- Keeps the outer rings of two ball bearings apart in a wind turbine's front cover.
- Bearings: 20 x 42 x 12, seated in one 42 mm bore, with 10 mm between their facing sides.
- Inside it a second spacer, 26.5 mm across, turns with the shaft and sets the inner rings apart. A nut clamps those rings hard, so any difference in width between the two spacers loads the balls or leaves them loose.
- It must drop into the bore without force, between pressing in the first bearing and the second.
- Load: up to 450 N along the axis, from wind on the rotor.
- Greased and dry inside the housing.
- Quantity: 20,000 a year.

Only the width of this ring is critical. Pressing and sintering steel gives the plain shape with little waste, and both faces are then ground, to the same 10 mm as the inner spacer. The clamped inner rings and the outer rings then stand equally far apart.

The outside is 41.8 mm, so the ring slides into the 42 mm bore with 0.1 mm a side. The bore is 38 mm. It leaves a 1.9 mm wall that bears on the outer rings alone, and almost 6 mm of room round the turning spacer.

Strength is no concern: 450 N over the ring's 238 mm² is about 2 MPa.

The part in CadQuery (millimetres):

```python
"""Outer spacer. Between the shaft bearings' outer rings"""

import cadquery as cq

MAIN_BEARING = (20, 42, 12)  # 6004-2RZ, whose seals don't rub, so that the rotor starts
BEARING_GAP, SLEEVE_WALL, SLEEVE_PLAY = 10, 2, 0.2  # a matched pair of spacers sets the two bearings apart
bore = MAIN_BEARING[1] - 2 * SLEEVE_WALL
outside = MAIN_BEARING[1] - SLEEVE_PLAY
width = BEARING_GAP

result = cq.Workplane("XY").circle(outside / 2).circle(bore / 2).extrude(width)
```
